This part carries a vacuum actuator's body on a turbocharger's compressor housing, with the rod line 36 mm above the flat pad and parallel to it; 200,000 are needed a year. Measured forward from the body's front face, and looking back at it, M6 bolts stand at 21.7 mm (30.5 right of the rod line), 28.2 mm (4.5 right) and 72.7 mm (21 left), the housing rises through the pad's plane in a 74 mm radius centred at 100.7 mm (57.7 right), and the body offers two M6 studs 12.7 mm long, level with the rod line and 20 mm to each side, round a 13 mm boss standing 2 mm proud. It takes 167 N along the rod and a hand's 150 N pressing down 52 mm behind the face, in salt spray and engine vibration.

An upright seat and a flat leg make an angle, which one 3 mm DC01 blank gives: formed with its gussets in one die, then trimmed, pierced and zinc plated. The inside bend is 3 mm, one sheet thickness.

The hand load governs. At the first bolt line it gives 150 × 74 = 11.1 N m, about 125 MPa in a flat section some 60 mm wide. Two pressed gussets stiffen the corner. The left one runs 38 mm along the leg. The right one stops at 22 mm to clear the middle bolt's head; beyond it the leg's edge is cut back for the housing.

That edge is a 76 mm radius, 2 mm clear of the housing and tangent to ears of 7.5 mm radius round the outer bolts. All bolt and stud holes are 6.6 mm. The seat has a 15 mm hole, 1 mm clear round the boss.

The part in FreeCAD (millimetres):

```python
"""Bracket. z runs up from the pad, y to the right looking back at the body, and x forward.

The body's front face, on its heat shield, lies at x = SHIELD_T, so every x here is 0.8 more than its distance from that face.
"""

import FreeCAD as App
import Part
from FreeCAD import Vector
from math import sqrt

AXIS_HEIGHT = 36
STUD_Y = (20, -20)  # the studs lie level with the rod
M6_CLEARANCE = 6.6
SHIELD_T = 0.8
BRACKET_T, BRACKET_BEND = 3, 3
SEAT_R, SEAT_HOLE = 28.5, 15
SEAT_FACE = SHIELD_T + BRACKET_T
EAR_R, HOLLOW_R = 7.5, 76  # the hollow clears the compressor housing
NEAR_EAR, MIDDLE_HOLE = (73.5, EAR_R - SEAT_R), (29, 4.5)
FAR_EAR = (22.5, 30.5)
GUSSET_Y, GUSSET_H, GUSSET_CREST, GUSSET_ROOT = 15, 8, 5.5, 3
GUSSETS = [(-GUSSET_Y, 38), (GUSSET_Y, 22)]  # (y, length)


def fillet_nearest(shape, point, radius):
    """Fillet the edge whose centre is nearest to the point."""
    edge = min(shape.Edges, key=lambda e: e.CenterOfMass.distanceToPoint(point))
    return shape.makeFillet(radius, [edge])


def toward(start, end, distance):
    """The point so far from start on the way to end."""
    return start + (end - start).normalize() * distance


def bracket_form(grow):
    """The room inside the bracket's angle and over its two gussets, grown by so much."""
    x, z = SEAT_FACE - grow, BRACKET_T - grow
    form = Part.makeBox(90 + grow, 100, 75 + grow, Vector(x, -50, z))
    form = fillet_nearest(form, Vector(x, 0, z), BRACKET_BEND + grow)
    crest = GUSSET_CREST - grow
    apex = crest * sqrt(2) - GUSSET_CREST
    side = crest / sqrt(2)  # where the crest's round meets the flanks
    for y, length in GUSSETS:
        foot = Vector(SEAT_FACE + length, y, BRACKET_T)
        top = Vector(SEAT_FACE, y, BRACKET_T + GUSSET_H)
        start = -2 * length
        left_base = Vector(-SEAT_R, apex - SEAT_R, start)
        left = Vector(-side, apex - side, start)
        right = Vector(side, apex - side, start)
        right_base = Vector(SEAT_R, apex - SEAT_R, start)
        profile = Part.Wire([
            Part.makeLine(left_base, left),
            Part.Arc(left, Vector(0, -grow, start), right).toShape(),
            Part.makeLine(right, right_base),
            Part.makeLine(right_base, left_base),
        ])
        vee = Part.Face(profile).extrude(Vector(0, 0, 4 * length))
        across = Vector(0, -1, 0)
        along = (top - foot).normalize()
        vee.Placement = App.Placement(foot, App.Rotation(across, along.cross(across), along))
        # the root is one smooth loop, so the fillet runs on from its edge at the foot
        form = fillet_nearest(form.cut(vee), foot, GUSSET_ROOT + grow)
    return form


near, far = Vector(*NEAR_EAR), Vector(*FAR_EAR)
middle = (near + far) * 0.5
rise = sqrt((HOLLOW_R + EAR_R) ** 2 - (far - near).Length ** 2 / 4)
hollow = middle + (far - near).cross(Vector(0, 0, 1)).normalize() * rise  # tangent to both ears

# centre of the round between the far ear and the leg's side
corner_y = SEAT_R + BRACKET_T
corner = Vector(far.x - sqrt((EAR_R + BRACKET_T) ** 2 - (corner_y - far.y) ** 2), corner_y)

near_start = Vector(near.x, -SEAT_R)
near_end = toward(near, hollow, EAR_R)
far_start = toward(far, hollow, EAR_R)
far_end = toward(far, corner, EAR_R)
corner_end = Vector(corner.x, SEAT_R)
leg_outline = Part.Wire([
    Part.makeLine(Vector(0, -SEAT_R), near_start),
    Part.Arc(near_start, near + Vector(EAR_R, 0), near_end).toShape(),
    Part.Arc(near_end, toward(hollow, middle, HOLLOW_R), far_start).toShape(),
    Part.Arc(far_start, far + Vector(0, EAR_R), far_end).toShape(),
    Part.Arc(far_end, corner + Vector(1, -1).normalize() * BRACKET_T, corner_end).toShape(),
    Part.makeLine(corner_end, Vector(0, SEAT_R)),
    Part.makeLine(Vector(0, SEAT_R), Vector(0, -SEAT_R)),
])
leg_height = AXIS_HEIGHT + 2 * SEAT_R
leg = Part.Face(leg_outline).extrude(Vector(0, 0, leg_height))
for x, y in [NEAR_EAR, FAR_EAR, MIDDLE_HOLE]:
    leg = leg.cut(Part.makeCylinder(M6_CLEARANCE / 2, leg_height, Vector(x, y, 0)))

# the can's seat
seat_left = Vector(0, -SEAT_R, AXIS_HEIGHT)
seat_right = Vector(0, SEAT_R, AXIS_HEIGHT)
shoulders = Part.makePolygon([
    seat_left,
    Vector(0, -2 * SEAT_R, AXIS_HEIGHT),
    Vector(0, -2 * SEAT_R, 0),
    Vector(0, 2 * SEAT_R, 0),
    Vector(0, 2 * SEAT_R, AXIS_HEIGHT),
    seat_right,
])
seat_round = Part.Arc(seat_right, Vector(0, 0, AXIS_HEIGHT + SEAT_R), seat_left).toShape()
seat_length = near.x + 2 * EAR_R
seat = Part.Face(Part.Wire(shoulders.Edges + [seat_round])).extrude(Vector(seat_length, 0, 0))
for y, diameter in [(0, SEAT_HOLE)] + [(y, M6_CLEARANCE) for y in STUD_Y]:
    seat = seat.cut(
        Part.makeCylinder(diameter / 2, seat_length, Vector(0, y, AXIS_HEIGHT), Vector(1, 0, 0))
    )

result = bracket_form(BRACKET_T).cut(bracket_form(0)).common(leg).common(seat)
Part.show(result)
```
